This sprung arc feels contact on one flank of a round robot; 200 are needed a year. From the robot's centre on the floor, with y toward that flank, it continues the ring of two noses (radius 250 mm, 30 to 60 high, out to y = 57) with 7 mm between, over a plate whose top is at 32 and whose rim has a radius of 228, and is guided by 5 mm shoulders at x = ±150, y = 150 with 6 mm under their heads; 8.5 mm springs at x = ±90, 38.5 high, end at y = 211, switches 49 to 55 high there need a face at y = 208, fixed stops at y = 204 end its travel, and a wall reaches x = ±220 at y = 70. Struck at one end it must swing about the far guide, and a stalled robot presses on it with 230 N.

The arc is flat with upright walls, so it is routed from thick ABS sheet. That needs no mould at 200 a year. The outline's inside corners have a 5.5 mm radius for the cutter.

The ring is 17 mm thick. Pressed midway between stops 180 mm apart, it sees 230 x 180 / 4 = 10,350 N mm over 1,445 mm³, or 7 MPa. Pressed at an end, it overhangs the nearer stop with a lever of 193 mm. On that stop alone it would see 230 x 193 = 44,390 N mm, or 31 MPa of the 40 or so at which ABS yields, and bend in by over 20 mm. The plate's rim, 5 mm inside the ring, catches it first. Beyond the rim, where the ring is cut back to 11.4 mm thick at the cutter's radius, 230 x 21 = 4,830 N mm over 650 mm³ gives 7 MPa, so it holds.

- Two pads 20 mm wide give the switches their face at y = 208. Pockets 3 mm deep take the spring ends.
- Two tabs 5.4 mm thick lie under the guides' heads with 0.3 mm above and below. Everything inside the ring starts 2.3 mm up, to clear the plate.
- The guide slots are 6.3 x 10.6 mm. That leaves 5.5 mm inward, more than the 4 mm of travel, and some room endways, so the arc can swing.
- Behind each end the ring is cut back to x = 225, so that it passes the wall as it swings.

The model, in FreeCAD:

```python
"""Bumper. Its underside is z = 0, which lies 30 above the floor."""

import math
import FreeCAD as App
import Part
from FreeCAD import Vector

BUMPER_R, BUMPER_IN, BUMPER_Z = 250, 233, 30
BUMPER_H, BUMPER_EDGE = 30, 1
BUMPER_GAP = 64  # half the gap in which a nose sits
PLATE_Z = 29
PLATE_T = 3
PLATE_TOP = PLATE_Z + PLATE_T
SHEET = 2
TUNNEL_Y = 68
TUNNEL_X = 220
WALL_Y = TUNNEL_Y + SHEET
GUIDE_XY = 150
GUIDE_W = 18
GUIDE_T = 5.4
GUIDE_SLOT, GUIDE_SLOT_R = (5.5, 5.1), 2.2  # round a guide at rest
GUIDE_SWING, GUIDE_FREE = 5.5, 0.8  # the slots' room inward and toward the arc's ends: an arc that is struck at one end swings about its far guide
END_RELIEF = (TUNNEL_X + 5, WALL_Y + 14)  # behind each end of an arc, where it swings past the wall
BLOCK_X = 90
BLOCK_Y = 193
PUSH_Z, PAD_Y, PAD_W, POCKET_D = 6.5, 208, 20, 9.2
PUSH_L = 18
CUTTER_R = 5.5  # left in the bumper's inside corners
GUIDE_LIFT, PAD_POCKET = PLATE_TOP - BUMPER_Z + 0.3, BLOCK_Y + PUSH_L - PAD_Y
CENTRE = Vector(0, 0, 0)
Y = Vector(0, 1, 0)
Z = Vector(0, 0, 1)


def arc(centre, start, end):
    """The shorter arc about centre from start to end."""
    a, b = start - centre, end - centre
    middle = centre + (a + b).normalize() * a.Length
    return Part.Arc(start, middle, end).toShape()


def mirrored(point):
    return Vector(-point.x, point.y, point.z)


def cutter_at(x):
    """The cutter's centre at x, where it touches the inside of the arc."""
    return Vector(x, math.sqrt((BUMPER_IN - CUTTER_R) ** 2 - x ** 2), 0)


def touch(cutter):
    """The point where the cutter touches the inside of the arc."""
    return cutter * (BUMPER_IN / (BUMPER_IN - CUTTER_R))


def bumper_outline(tabs=False):
    """The arc with its pads for springs and switches, and with or without its guide tabs."""
    # One half, from the outside round the end to the middle: each point with the centre of the arc that leads to it
    e, c = BUMPER_EDGE, CUTTER_R
    x, y = END_RELIEF
    tip = Vector(math.sqrt((BUMPER_R - e) ** 2 - (BUMPER_GAP + e) ** 2), BUMPER_GAP + e, 0)
    path = [
        (tip * (BUMPER_R / (BUMPER_R - e)), None),
        (Vector(tip.x, BUMPER_GAP, 0), tip),
        (Vector(x + e, BUMPER_GAP, 0), None),
        (Vector(x, BUMPER_GAP + e, 0), Vector(x + e, BUMPER_GAP + e, 0)),
        (Vector(x, y - c, 0), None),
        (Vector(x - c, y, 0), Vector(x - c, y - c, 0)),
        (Vector(math.sqrt(BUMPER_IN ** 2 - y ** 2), y, 0), None),
    ]
    if tabs:
        r = 3
        x0, x1 = GUIDE_XY - GUIDE_W / 2, GUIDE_XY + GUIDE_W / 2
        y0 = GUIDE_XY - GUIDE_W / 2
        outer, inner = cutter_at(x1 + c), cutter_at(x0 - c)
        path += [
            (touch(outer), CENTRE),
            (Vector(x1, outer.y, 0), outer),
            (Vector(x1, y0 + r, 0), None),
            (Vector(x1 - r, y0, 0), Vector(x1 - r, y0 + r, 0)),
            (Vector(x0 + r, y0, 0), None),
            (Vector(x0, y0 + r, 0), Vector(x0 + r, y0 + r, 0)),
            (Vector(x0, inner.y, 0), None),
            (touch(inner), inner),
        ]
    # The pad's outer side is so short that the cutter runs from the arc onto its corner
    x0 = BLOCK_X - PAD_W / 2
    corner = Vector(BLOCK_X + PAD_W / 2, PAD_Y, 0)
    reach, d = BUMPER_IN - c, corner.Length
    angle = math.atan2(corner.y, corner.x) - math.acos((reach ** 2 + d ** 2 - c ** 2) / (2 * reach * d))
    outer, inner = Vector(reach * math.cos(angle), reach * math.sin(angle), 0), cutter_at(x0 - c)
    path += [
        (touch(outer), CENTRE),
        (corner, outer),
        (Vector(x0, PAD_Y, 0), None),
        (Vector(x0, inner.y, 0), None),
        (touch(inner), inner),
    ]

    # The other half, from the middle back to the outside
    back = [(mirrored(path[-1][0]), CENTRE)]
    for i in range(len(path) - 1, 0, -1):
        centre = path[i][1]
        back.append((mirrored(path[i - 1][0]), None if centre is None else mirrored(centre)))
    path += back + [(path[0][0], CENTRE)]

    edges = []
    for (start, _), (end, centre) in zip(path, path[1:]):
        if centre is None:
            edges.append(Part.LineSegment(start, end).toShape())
        else:
            edges.append(arc(centre, start, end))
    return Part.Face(Part.Wire(edges))


def guide_slots():
    w, h = GUIDE_SLOT[0] + GUIDE_FREE, GUIDE_SLOT[1] + GUIDE_SWING
    slots = []
    for side in (-1, 1):
        x, y = side * (GUIDE_XY + GUIDE_FREE / 2), GUIDE_XY + GUIDE_SWING / 2
        slot = Part.makeBox(w, h, BUMPER_H, Vector(x - w / 2, y - h / 2, 0))
        upright = [e for e in slot.Edges if e.BoundBox.ZLength > BUMPER_H / 2]
        slots.append(slot.makeFillet(GUIDE_SLOT_R, upright))
    return slots


bumper = bumper_outline().extrude(Z * BUMPER_H)
bumper = bumper.fuse(bumper_outline(tabs=True).extrude(Z * (GUIDE_LIFT + GUIDE_T))).removeSplitter()
bumper = bumper.cut(Part.makeCylinder(BUMPER_IN, GUIDE_LIFT))  # clear of the side plate
for slot in guide_slots():
    bumper = bumper.cut(slot)
outside = Part.makeCylinder(BUMPER_R, BUMPER_H)
rims = [e for e in outside.Edges if len(e.Vertexes) == 1]
bumper = bumper.common(outside.makeFillet(BUMPER_EDGE, rims))
for x in (-BLOCK_X, BLOCK_X):
    bumper = bumper.cut(Part.makeCylinder(POCKET_D / 2, PAD_POCKET, Vector(x, PAD_Y, PLATE_TOP - BUMPER_Z + PUSH_Z), Y))

result = bumper
Part.show(result)
```
